- Carries the rotor, belt pulley, brake hub and position sensor of a 100 W servo motor.
- Stations in mm from the motor's flange face, positive rearward:

| Neighbour | Bore | From, to |
|---|---|---|
| Pulley, pressed | 7.97 H7 | -13.9 to -1.3 |
| Front bearing | 8 | -1.3 to 4.7 |
| Rotor core, pressed | 10 | 10.5 to 40.5 |
| Brake hub, pressed | 8 H7 | 47.8 to 52.3 |
| Rear bearing | 6 | 67.5 to 72.5 |
| Sensor rotor, pressed | 5 H7 | 77.5 to 82 |

- Core and sensor rotor have tabs 1.94 mm wide, reaching in to radius 4.3 and 1.9. The two must line up.
- The brake's bore around the shaft is 9 mm from 52.8 to 66.7, then 8.3 mm to 67.
- Hub, rear bearing and sensor rotor are pressed on from the rear, with up to 5 kN, backed at the shaft's front end.
- The pulley is drawn on last, by a screw.
- Belt pull 100 N at -11.1; torque 0.95 N m; 6,000 rpm.
- 5,000 a year.

Six pieces slide on from two ends, so the diameters fall in steps from an 11.4 mm collar: 8 mm to the front; 10.05, 8.03, 6 and 5.03 mm to the rear. From the rear, each piece passes the smaller seats freely and stops at its own shoulder. In front, bearing and pulley share one journal, and the pulley stops against the bearing.

C45 is turned from bar, and the seats are ground between centres. The core's seat is knurled, to grip bonded sheets. Both keyways are 2 mm wide and milled in line, which sets the sensor to the rotor.

Belt pull bends the 8 mm journal by 100 N x 12.8 mm at the front bearing, or 25 MPa. Assembly is harder on it: 5 kN puts about 270 MPa on the keyed 5 mm seat and 214 MPa on the front face, against a yield of 340 MPa.

An M4 thread in the front end takes the screw that draws on the pulley. Its 60° mouth is also the grinding centre, with a second centre at the rear.

CAD program (CadQuery, mm):

```python
"""Shaft."""

from math import radians, tan
import cadquery as cq

LEAD_IN = 0.3
PITCH = {2: 0.4, 2.5: 0.45, 3: 0.5, 4: 0.7, 5: 0.8}
DRILL_POINT = 140
FRONT_BEARING, FRONT_BEARING_X = (8, 19, 6, 11.5), -1.3  # bore, outside, width, inner ring
REAR_BEARING, REAR_BEARING_X = (6, 15, 5, 8.9), 67.5
JOURNAL_FIT = 0.004
CORE_X, SHEET_T, SHEETS = 10.5, 0.5, 60
CORE_L = SHEETS * SHEET_T
ROTOR_BORE = 10
SHAFT_KEYWAY_W = 2
CORE_KEYWAY_R = 4.2
RESOLVER_KEYWAY_R = 1.8
YOKE_X = 55.2
BRAKE_GAP = 0.1
ARMATURE_T = 2.3
ARMATURE_X = YOKE_X - BRAKE_GAP - ARMATURE_T
HUB_X = 47.8
HUB_BORE = 8
HUB_CLEAR = 0.5  # to the armature, which follows the lining as it wears
HUB_L = round(ARMATURE_X - HUB_CLEAR - HUB_X, 2)
NECK_END_X = 82
RESOLVER_L = 4.5
RESOLVER_SHAFT_D = 5
RESOLVER_X = NECK_END_X - RESOLVER_L
SHAFT_X, SHAFT_TAP_DEPTH, SHAFT_MOUTH = -14, 8, 5
CENTRE_D, SHAFT_END_D = 1.6, 4.6
HUB_FIT, RESOLVER_FIT = 0.032, 0.027  # H7/s6, drawn at the shaft's upper limit
SHAFT_STEPS = {
    "front journal": (FRONT_BEARING[0] + JOURNAL_FIT, FRONT_BEARING_X + FRONT_BEARING[2], 0),
    "collar": (11.4, CORE_X, 0),
    "core seat": (ROTOR_BORE + 0.05, CORE_X + CORE_L + 0.8, 0.8),  # knurled
    "hub shoulder": (9.6, HUB_X, 0),
    "hub seat": (HUB_BORE + HUB_FIT, HUB_X + HUB_L + 0.5, 0.5),
    "bearing shoulder": (7.8, REAR_BEARING_X, 0),
    "rear journal": (REAR_BEARING[0] + JOURNAL_FIT, REAR_BEARING_X + REAR_BEARING[2] + 0.6, 0.6),
    "resolver shoulder": (5.7, RESOLVER_X, 0),
    "resolver seat": (RESOLVER_SHAFT_D + RESOLVER_FIT, NECK_END_X + 0.6, 0.6),
}
SHAFT_END_X = SHAFT_STEPS["resolver seat"][1]
SHAFT_KEYWAYS = [(CORE_KEYWAY_R, CORE_X, HUB_X), (RESOLVER_KEYWAY_R, RESOLVER_X, SHAFT_END_X)]  # floor, from, and open end


def slope(angle):
    return tan(radians(angle))


def revolved(points, z=0):
    """A closed (radius, z) outline, revolved about Z, with its zero at height z."""
    return cq.Workplane("XZ", origin=(0, 0, z)).polyline(points).close().revolve(360, (0, 0, 0), (0, 1, 0))


def tap_depths(d, grip):
    """Depth of thread and of core hole for a screw that grips so far."""
    thread = round(grip + 1.6 * PITCH[d], 1)
    return thread, round(thread + 1.6 * PITCH[d] + 0.05, 1)


def tapped(d, grip, mouth):
    """The room of a tapped blind hole with a 60 degree mouth that runs up from z = 0."""
    thread, core = tap_depths(d, grip)
    core_r = (d - PITCH[d]) / 2
    return [
        (0, 0),
        (mouth / 2, 0),
        (d / 2, (mouth - d) / 2 / slope(30)),
        (d / 2, thread),
        (core_r, thread),
        (core_r, core),
        (0, core + core_r / slope(DRILL_POINT / 2)),
    ]


def shaft_outline():
    """(radius, station) from front to rear."""
    front_r = SHAFT_STEPS["front journal"][0] / 2
    points, start = [(front_r - LEAD_IN, SHAFT_X)], SHAFT_X + LEAD_IN
    for d, end, lead in SHAFT_STEPS.values():
        points += [(d / 2, start), (d / 2, end - lead)]
        start = end
    return points + [(SHAFT_END_D / 2, SHAFT_END_X)]


shaft = revolved([(0, SHAFT_X), *shaft_outline(), (0, SHAFT_END_X)])

# M4 centre hole with a 60 degree mouth, for grinding and for drawing the pulley on
shaft = shaft.cut(revolved(tapped(4, SHAFT_TAP_DEPTH, SHAFT_MOUTH), SHAFT_X))

# centre, for turning, grinding and assembly
shaft = shaft.cut(revolved([(0, 0), (CENTRE_D / 2, 0), (0, -CENTRE_D / 2 / slope(30))], SHAFT_END_X))

for floor, start, end in SHAFT_KEYWAYS:
    keyway = (
        cq.Workplane("YZ", origin=(floor, 0, (start + end) / 2))
        .slot2D(end - start + SHAFT_KEYWAY_W, SHAFT_KEYWAY_W, 90)
        .extrude(ROTOR_BORE / 2)
    )
    shaft = shaft.cut(keyway)

result = shaft
```
